This leaf joins the lid of a sandwich maker to its left hinge pin and stops the lid when open.

Datum: lid centre, on the plane where the halves meet; x outward to this hinge, y to the rear, z negative into the lid, mm.

- Hinge axis: y 79, z 0.
- Pin: 5 diameter where the leaf turns; room along it from x 91.1 to 93.9; the leaf must turn freely.
- Lid: seat z −11.8, ending at y 76; ST2.9 screws at (76.6, 71.6), (84, 71.6).
- The pan's ST2.9 screw at (72, 59) clamps down to z −9.8 and may be shared.
- Stop: at 104 degrees open, against the fixed leaf's rear edge. That edge then lies 1.5 in front of the axis and 8 to 11 below it.
- Load at the stop: 2,400 Nmm.
- Steam, about 100 °C.
- 200,000 a year.

The stop's moment is the hard case. It tries to lift the front of the leaf off its seat, and the two near screws are only about 4 mm from the edge it tips on. I extend the flange forward in a toe under the pan's screw, 17 mm from that edge. That screw then sees at most 2,400 / 17 = 141 N.

The leaf is S355 steel, 2 mm thick, which fills the height between seat and clamp and leaves 0.4 mm on each side of the ear. It is pierced, notched and bent once in a progressive die, with a 3 mm inside radius, then zinc plated.

The ear is rounded at 6.5 mm radius about a 5.2 mm eye. A heel on it reaches 10.5 mm from the axis. It is turned so that its flat side meets the fixed leaf's edge at 104 degrees. No separate stop is needed.

The part in FreeCAD (millimetres):

```python
"""Lid leaf left."""

import FreeCAD as App
import Part
from FreeCAD import Vector

HINGE_Y = 79
LID_OPEN = 104
SCREW_HOLE = 3.2
LEAF_T, LEAF_R, LEAF_Z, LEAF_X, LEAF_FRONT, LEAF_REAR = 2, 3, -9.8, 72, 67, 77.5
LEAF_TOE = [(LEAF_X, 69), (67.5, 65), (67.5, 54.5), (77, 54.5), (86, LEAF_FRONT)]  # reaches under the pan's rear screw
EAR_R, LID_EAR_X, HEEL_R = 6.5, 91.5, 10.5
LEAF_SCREWS = [(76.6, 71.6), (84, 71.6)]  # set a little in from the bend
RIVET_SHOULDER = 5
LID_EYE = RIVET_SHOULDER + 0.2
PAN_REAR_SCREWS = [(-72, 59), (72, 59)]


def polygon_face(points):
    return Part.Face(Part.makePolygon([*points, points[0]]))


def lid_ear():
    """A hinge ear above its bend, in y and z. The lid's has a heel, the open stop"""
    root, stop = LEAF_Z + LEAF_R, HINGE_Y - LEAF_REAR
    along_x = Vector(1, 0, 0)
    hinge = Vector(LID_EAR_X, HINGE_Y, 0)

    heel_points = [(0, stop), (0.5 * EAR_R, -0.84 * EAR_R), (HEEL_R, -stop), (HEEL_R, stop)]
    heel = polygon_face([Vector(0, y, z) for y, z in heel_points]).extrude(along_x * LEAF_T)
    tip_edges = [
        e for e in heel.Edges
        if e.BoundBox.XLength > LEAF_T / 2 and e.BoundBox.YMin > HEEL_R - 0.1
    ]
    heel = heel.makeFillet(0.5, tip_edges)
    heel = heel.rotated(Vector(0, 0, 0), along_x, 90 - LID_OPEN).translated(hinge)

    web_points = [
        (LEAF_FRONT, root),
        (LEAF_REAR, root),
        (LEAF_REAR, 0),
        (HINGE_Y - 0.75 * EAR_R, 0.64 * EAR_R),
        (LEAF_FRONT, root + 3),
    ]
    web = polygon_face([Vector(LID_EAR_X, y, z) for y, z in web_points]).extrude(along_x * LEAF_T)
    disc = Part.makeCylinder(EAR_R, LEAF_T, hinge, along_x)
    eye = Part.makeCylinder(LID_EYE / 2, LEAF_T, hinge, along_x)
    return web.fuse(disc).fuse(heel).cut(eye)


def flange(bend_x):
    down = Vector(0, 0, -1)
    outline = [*LEAF_TOE, (bend_x, LEAF_FRONT), (bend_x, LEAF_REAR), (LEAF_X, LEAF_REAR)]
    plate = polygon_face([Vector(x, y, LEAF_Z) for x, y in outline]).extrude(down * LEAF_T)
    corners = [
        e for e in plate.Edges
        if e.BoundBox.ZLength > LEAF_T / 2 and e.BoundBox.XMax < bend_x - 0.1
    ]
    plate = plate.makeFillet(2, corners)
    for x, y in [*LEAF_SCREWS, PAN_REAR_SCREWS[1]]:
        plate = plate.cut(Part.makeCylinder(SCREW_HOLE / 2, LEAF_T, Vector(x, y, LEAF_Z), down))
    return plate


def bend(bend_x):
    root = LEAF_Z + LEAF_R
    section = polygon_face([
        Vector(bend_x, LEAF_FRONT, LEAF_Z - LEAF_T),
        Vector(bend_x, LEAF_REAR, LEAF_Z - LEAF_T),
        Vector(bend_x, LEAF_REAR, LEAF_Z),
        Vector(bend_x, LEAF_FRONT, LEAF_Z),
    ])
    return section.revolve(Vector(bend_x, 0, root), Vector(0, -1, 0), 90)


bend_x = LID_EAR_X - LEAF_R
result = flange(bend_x).fuse(bend(bend_x)).fuse(lid_ear()).removeSplitter()
Part.show(result)
```
